This shaft carries a gear sector and shows its angle to a magnetic sensor. Datum: the inner face of the front bearing, counting backwards. The rear bearing's inner face is at 12.8. Both are 6 × 10 × 3 ball bearings, fixed in the frame by their flanges. The sector's hub is bored 8 and fills 0.6 to 12.2; its M3 set screw comes in radially at 8.9. A round magnet, 4 × 2 and magnetised across its diameter, must turn with the shaft, on its axis, with its face at 17.4. The sensor's circuit board begins at 20.2. The sector swings 55° back and forth. In a fault the rear bearing sees 350 N. Two a year, used in dry halls.

The magnet decides the material: ordinary steel round it would draw off the field that the sensor reads, so I turn the shaft from 303 stainless, which is hardly magnetic.

The middle is 7.98 across for the hub's 8 mm bore, and 12.7 long between its shoulders. The bearings are 12.8 apart, so 0.1 of end float remains and they are never squeezed. The journals are 6 mm. At the rear one, 350 N acting 1.5 mm from the shoulder gives about 25 MPa, so strength is no issue.

A flat about 0.5 deep and 4.4 long takes the set screw. It keeps the sector from slipping, and the burr that the screw raises stays below the hub's bore. The rear end has a pocket, 4.1 across and 1.5 deep. The magnet is glued in and stands out 0.5, which puts its face at 17.4.

The model, in OpenSCAD:

```openscad
// Sensor shaft, along y, which runs backwards. The datum, the front bearing's inner face, is at y = 6.6.

$fn = 96;
eps = 0.01;

LEAD_IN = 0.3;
END_FLOAT = 0.1;
DEPTH = 26;
WALL = 6;
REAR = DEPTH - WALL;
SENSOR_SHAFT_D = 8;
SENSOR_JOURNAL = 6;
SENSOR_MAGNET = [4, 2];
SENSOR_SCREW_Y = 15.5;
SHAFT_FLAT = 0.5;
MF106 = [6, 10, 3, 11.2, 0.6];

SENSOR_ENDS = [WALL + MF106[4] - MF106[2], DEPTH - 2.5];
SENSOR_SHOULDER = WALL + MF106[4] + END_FLOAT;
SENSOR_MAGNET_Y = SENSOR_ENDS[1] - SENSOR_MAGNET[1] + 0.5;
MAGNET_POCKET = [SENSOR_MAGNET[0] + 0.1, SENSOR_ENDS[1] - SENSOR_MAGNET_Y];
SENSOR_FLAT_W = 4.4;
SENSOR_PROFILE = [
    [0, SENSOR_ENDS[0]],
    [SENSOR_JOURNAL / 2 - LEAD_IN, SENSOR_ENDS[0]],
    [SENSOR_JOURNAL / 2, SENSOR_ENDS[0] + LEAD_IN],
    [SENSOR_JOURNAL / 2, SENSOR_SHOULDER],
    [SENSOR_SHAFT_D / 2 - 0.31, SENSOR_SHOULDER],
    [SENSOR_SHAFT_D / 2 - 0.01, SENSOR_SHOULDER + LEAD_IN],
    [SENSOR_SHAFT_D / 2 - 0.01, REAR - MF106[4] - LEAD_IN],
    [SENSOR_SHAFT_D / 2 - 0.31, REAR - MF106[4]],
    [SENSOR_JOURNAL / 2, REAR - MF106[4]],
    [SENSOR_JOURNAL / 2, SENSOR_ENDS[1] - LEAD_IN],
    [SENSOR_JOURNAL / 2 - LEAD_IN, SENSOR_ENDS[1]],
    [0, SENSOR_ENDS[1]],
];

// Carries the angle sensor's magnet in its rear end
module shaft() {
    difference() {
        rotate([-90, 0, 0])
            rotate_extrude()
                polygon(SENSOR_PROFILE);

        translate([0, SENSOR_MAGNET_Y, 0])
            rotate([-90, 0, 0])
                cylinder(d = MAGNET_POCKET[0], h = MAGNET_POCKET[1] + eps);

        translate([SHAFT_FLAT - SENSOR_SHAFT_D / 2 - 1, SENSOR_SCREW_Y, 0])
            cube([2, SENSOR_FLAT_W, SENSOR_SHAFT_D], center = true);
    }
}

shaft();
```
